The charging plate on the truck's right flank is held by two M6 screws. Your part takes the front one.

Datum is the front face of the body's rear wall, an S235 plate 9.5 mm thick. Between two cable notches the wall leaves a tongue 22 mm high, which reaches the flank. The screw's axis runs across the truck, 19.5 mm in front of that face and at the tongue's mid height. A steel sleeve round the screw bears on your part in a plane 0.5 mm inside the wall's side edge. The screw reaches 6.2 mm past that plane.

A docking charger presses inward with up to 200 N; assume all of it lands here. One per truck, 400 a year, used indoors.

A small flat tab, welded by its end to the tongue, puts metal where the screw needs it. It is 22 mm high like the tongue, so it leaves both cable notches open.

The charger's 200 N acts 19.5 mm from the weld and bends the tab by 3.9 N m. At 6.35 mm thick that is 26 MPa, which S235 carries easily. The thickness really comes from the screw: its 6.2 mm of reach lies wholly in thread, so no nut is needed behind.

The tab runs 14 mm past the screw's axis and has 5 mm corners at its free end. It is laser cut, then drilled and tapped M6.

CAD program (CadQuery, mm):

```python
"""Charge tab. Takes the charging plate's front screw.

The screw's axis is x = y = 0. x runs back to the wall's front face at x = reach, y is up, and z points out of the truck; the sleeve bears on z = T6.
"""

import cadquery as cq

T6 = 6.35
T10 = 9.53
WALL_BACK = 254  # where the body ends and the mast begins
WALL_Y = WALL_BACK - T10
CHARGE_Y = 271
CHARGE_SCREW = 46

reach = WALL_Y - CHARGE_Y + CHARGE_SCREW

result = (
    cq.Workplane("XY")
    .polyline([(-14, -11), (reach, -11), (reach, 11), (-14, 11)])
    .close()
    .extrude(T6)
    .edges("|Z and <X")
    .fillet(5)
    .cut(cq.Workplane("XY").circle(6 / 2).extrude(T6))
)
```
